This plate forms one side of a mecanum wheel; two identical ones, facing each other, hold nine rollers between them. Datum: wheel axle and mid-plane.

The roller axes cross the mid-plane at radius 40.5 mm, every 40 degrees, at 45 degrees to the axle. Seen from outside, each roller's outer end leans anticlockwise. Rollers are 47 mm long, 19 mm across the middle and 12.9 at the ends. Each turns on a 3.12 mm axle with M3 nuts, and its bearing stack needs two parallel seats 49 mm apart, square to the axle.

A spacer fills the middle: its faces lie 22.72 mm from the mid-plane, with a 29.7 mm spigot 2.1 mm high. On a 47.5 mm circle, three M5 bolts sit at 60, 180 and 300 degrees from a roller, and three 4.5 mm spring pins at 0, 120 and 240.

Keep within radius 49.5 mm and 27 mm of the mid-plane. Peak wheel torque is 1.2 N m. We need 2,000 a year and can afford one simple press tool, not a progressive die.

Each roller needs a seat at 45 degrees, so I fold nine tabs out of one 2.28 mm sheet of 5052-H32. This avoids eighteen separate brackets a wheel. The bend radius is 2.3 mm, one thickness, which this temper takes.

Peak torque puts 1.2 / 0.05 / cos 45° = 34 N along a roller. If one tab took it all, 34 x 9.1 mm on an 11.6 mm wide root, where the bend meets the plate, would give about 31 MPa.

A press brake can't fold the tabs, because the next blade passes about 2 mm away. The blank is lasered, all nine tabs are folded in one stroke, and the 3.4 mm axle holes are drilled afterwards, so springback doesn't shift them. Round slit ends of 0.9 mm radius keep the fold from tearing the sheet.

The 30 mm bore sits on the spigot. Bolt holes are 5.3 mm and pin holes 4.5 mm; an M5 bolt can't enter a pin hole, so the plate can't be bolted on one step out of place. The tabs stay about 1 mm inside the rolling radius.

The model, in CadQuery:

```python
"""Left wheel plate, placed as the outer one. The origin is on the wheel's axle in the plate's inner face, 22.72 mm from the mid-plane; +z points outward."""

import math
import cadquery as cq

GAUGE, BEND_R = 2.28, 2.3  # thickness of the 5052-H32 sheet, and the inside radius of the tabs' bends
M3_CLEAR = 3.4
WHEEL_D, WHEEL_W, ROLLERS, ROLLER_SLANT = 100, 50, 9, 45
ROLLER_D = 19
ROLLER_CIRCLE = (WHEEL_D - ROLLER_D) / 2
TAB_GAP = 49
PLATE_BORE, BOLT_CIRCLE, BOLT_HOLE, BOLTS_ROUND = 30, 47.5, 5.3, 3
BOLT_TURN = {"left": -60, "right": 0}  # from a roller to a bolt
DOWEL_D = 4.5
DOWEL_TURN = 60
PLATE_IN = WHEEL_W / 2 - GAUGE  # from the wheel's middle to a plate's inner face
TAB_ROOT_W, TAB_TIP_R, TAB_HOLE = 11.6, 4.3, M3_CLEAR
SLIT_AT, SLIT_R, BLADE_BULGE = (32.6, 7.8), 0.9, (42.4, -0.8)
TAB_KNEE = TAB_GAP / 2 / math.sin(math.radians(ROLLER_SLANT)) - PLATE_IN  # where a tab's inner face meets the plate's
TAB_SETBACK = BEND_R * math.tan(math.radians(ROLLER_SLANT / 2))
TAB_START = TAB_KNEE - TAB_SETBACK
TAB_REACH = (PLATE_IN - TAB_GAP / 2 * math.cos(math.radians(ROLLER_SLANT))) / math.sin(math.radians(ROLLER_SLANT)) - TAB_SETBACK  # end of bend to hole


def polar(r, angle):
    return r * math.cos(math.radians(angle)), r * math.sin(math.radians(angle))


def turned(point, angle):
    c, s = polar(1, angle)
    return point[0] * c - point[1] * s, point[0] * s + point[1] * c


def blade_points():
    """One blade of a left plate, its tab left off: back edge, bend line, slit. The next back edge starts where the slit ends."""
    x, y = SLIT_AT
    slit = [(x + SLIT_R, y), (x, y - SLIT_R), (x - SLIT_R, y)]
    back = [turned(slit[-1], -360 / ROLLERS), BLADE_BULGE, (ROLLER_CIRCLE + TAB_ROOT_W / 2, TAB_START)]
    return back, (ROLLER_CIRCLE - TAB_ROOT_W / 2, TAB_START), slit


def tab_flank():
    """Where a tab's straight flank meets its round tip, across from the hole and along from the bend's end."""
    lean = math.atan2(TAB_REACH, TAB_ROOT_W / 2) - math.acos(TAB_TIP_R / math.hypot(TAB_REACH, TAB_ROOT_W / 2))
    return TAB_TIP_R * math.cos(lean), TAB_REACH - TAB_TIP_R * math.sin(lean)


bolt_turn = BOLT_TURN["left"]

back, root, slit = blade_points()
across, along = tab_flank()
c, s = polar(1, ROLLER_SLANT)
leaf = cq.Plane(
    origin=(ROLLER_CIRCLE, TAB_START + BEND_R * s, -BEND_R + BEND_R * c),
    xDir=(1, 0, 0),
    normal=(0, s, c),
)
bend = (
    cq.Workplane("XZ", origin=(ROLLER_CIRCLE, TAB_START, 0))
    .center(0, GAUGE / 2)
    .rect(TAB_ROOT_W, GAUGE)
    .revolve(ROLLER_SLANT, (0, -BEND_R - GAUGE / 2, 0), (-1, -BEND_R - GAUGE / 2, 0))
)
tab = bend.union(
    cq.Workplane(leaf)
    .moveTo(-across, along)
    .lineTo(-TAB_ROOT_W / 2, 0)
    .lineTo(TAB_ROOT_W / 2, 0)
    .lineTo(across, along)
    .threePointArc((0, TAB_REACH + TAB_TIP_R), (-across, along))
    .close()
    .moveTo(0, TAB_REACH)
    .circle(TAB_HOLE / 2)
    .extrude(GAUGE)
)

outline = cq.Workplane("XY").moveTo(*back[0])
for k in range(ROLLERS):
    bulge, heel, toe, slit_in, slit_end, slit_out = [turned(p, k * 360 / ROLLERS) for p in (*back[1:], root, *slit)]
    outline = (
        outline.threePointArc(bulge, heel)
        .lineTo(*toe)
        .lineTo(*slit_in)
        .threePointArc(slit_end, slit_out)
    )
plate = (
    outline.close()
    .moveTo(0, 0)
    .circle(PLATE_BORE / 2)
    .polarArray(BOLT_CIRCLE / 2, bolt_turn, 360, BOLTS_ROUND)
    .circle(BOLT_HOLE / 2)
    .polarArray(BOLT_CIRCLE / 2, bolt_turn + DOWEL_TURN, 360, BOLTS_ROUND)
    .circle(DOWEL_D / 2)
    .extrude(GAUGE)
)
for k in range(ROLLERS):
    plate = plate.union(tab.rotate((0, 0, 0), (0, 0, 1), k * 360 / ROLLERS))

result = plate
```
